Where the row of three AA cells in a toy begins and ends, a contact must pass the current to a soldered lead; with two in each toy, that makes 400,000 a year. It slides down a groove in the end wall of a plastic battery bay 15 mm deep. The groove's lowest 3 mm are 10.92 mm wide and 0.5 mm thick; above that it widens from 11.05 by 0.55 mm to 11.2 by 0.7 mm at its mouth. A slot 3.8 by 1.3 mm passes through the bay's 1.3 mm floor below the groove's middle. The cell's axis is 7.5 mm above the floor. One of the two contacts also has a 4.5 mm coil spring soldered to its face. The current is 0.75 A with the motor stalled, behind a 1.1 A fuse. Children change the cells with an adult, and cells may leak.

A flat plate does the job without a bend, so one press stroke pierces and blanks it from 0.5 mm strip. Brass conducts and solders well, and nickel plating protects it from damp and leaking cells.

The plate is 11 mm wide and 12.5 mm high, so the cell's axis meets it well inside its edges. It has play in the upper groove, where only its barbs rub, and tightens in the last 3 mm. There a barb of 0.15 mm on each edge bites about 0.19 mm into the plastic, and no screw or glue is needed. The corners are rounded by 0.8 mm.

A tag 3.2 mm wide runs 4.2 mm down through the floor's slot. Its 1 mm hole for the lead lies 1.3 mm beyond the floor's outer face, so the joint is outside the bay, where cells cannot rub on it.

The model, in OpenSCAD:

```openscad
// End contact.

$fn = 96;

PLATE_T = 0.5;
PLATE_W = 11;
PLATE_H = 12.5;
TAG = [3.2, 4.2];
TAG_HOLE = 1;
TAG_HOLE_Y = -2.6;
BARB = 0.15;  // on both edges of a plate; they bite into its groove
BARB_Y = [1, 2.6];
PLATE_R = 0.8;
TAG_R = 0.5;
eps = 0.01;

// A rectangle centred on x that stands on y = 0, with its corners rounded.
module rounded(size, r) {
    offset(r = r) offset(delta = -r)
        translate([-size[0] / 2, 0]) square(size);
}

module barbs(length) {
    half = length / 2;
    polygon([
        [half, BARB_Y[0]],
        [half + BARB, BARB_Y[1]],
        [half, BARB_Y[1] + BARB],
        [-half, BARB_Y[1] + BARB],
        [-half - BARB, BARB_Y[1]],
        [-half, BARB_Y[0]]
    ]);
}

// A contact plate in the flat: x along the bay's end wall, y up from its floor.
module plate_outline(length) {
    rounded([length, PLATE_H], PLATE_R);
    barbs(length);
    // the tag's upper round corners lie inside the plate
    translate([0, -TAG[1]]) rounded([TAG[0], TAG[1] + 2 * TAG_R], TAG_R);
}

difference() {
    linear_extrude(PLATE_T) plate_outline(PLATE_W);
    translate([0, TAG_HOLE_Y, -eps]) cylinder(d = TAG_HOLE, h = PLATE_T + 2 * eps);
}
```
